Three motors in each robot drive through a pinion that slides on a keyed shaft, and this part keeps the pinion against the shaft's shoulder. Taking the pinion's end face as datum, the shaft stops 2.5 mm inside a 19 mm bore on two motors and 7.5 mm inside a 14 mm bore on the third, each with an M5 thread in its end; the larger keyway reaches 12.3 mm from the axis, the tooth roots lie on a 32 mm circle, and a fixed reducer case stands 8.5 mm in front. The screw pulls with 8 kN, everything runs in grease at up to 3,000 rpm, and 900 are needed a year.

The part is a thick disc that bridges the bore, cut by laser from 6.35 mm S355 plate and zinc plated.

Its 26 mm diameter covers the deeper keyway and stays inside the tooth roots. Bearing on the ring between 19 and 26 mm, less the keyway, 8 kN presses the pinion at about 35 MPa.

A cap screw's 5 mm head on top of this plate would hit the reducer case. The 5.5 mm hole is therefore countersunk at 90° to 11.2 mm, and the head lies flush. That leaves 8.5 − 6.35 = 2.15 mm of running clearance. The countersink is about 2.9 mm deep, so some 3.5 mm of full plate remains under it to carry the bending across the bore.

CAD program (CadQuery, mm):

```python
"""Pinion washer. Its countersunk face, toward the reducer, is z = 0; the pinion's end face lies at z = 6.35."""

import cadquery as cq

CLEARANCE = {3: 3.4, 4: 4.5, 5: 5.5, 6: 6.6, 8: 9}

WASHER_D, WASHER_T, WASHER_SCREW = 26, 6.35, 5  # it spans the pinion's bore, and its screw is countersunk to clear the reducer
SUNK_HEAD = 2.24  # an ISO 10642 head, in diameters

washer = (
    cq.Workplane("XY")
    .circle(WASHER_D / 2)
    .extrude(WASHER_T)
    .faces("<Z")
    .workplane()
    .cskHole(CLEARANCE[WASHER_SCREW], SUNK_HEAD * WASHER_SCREW, 90)
)

result = washer
```
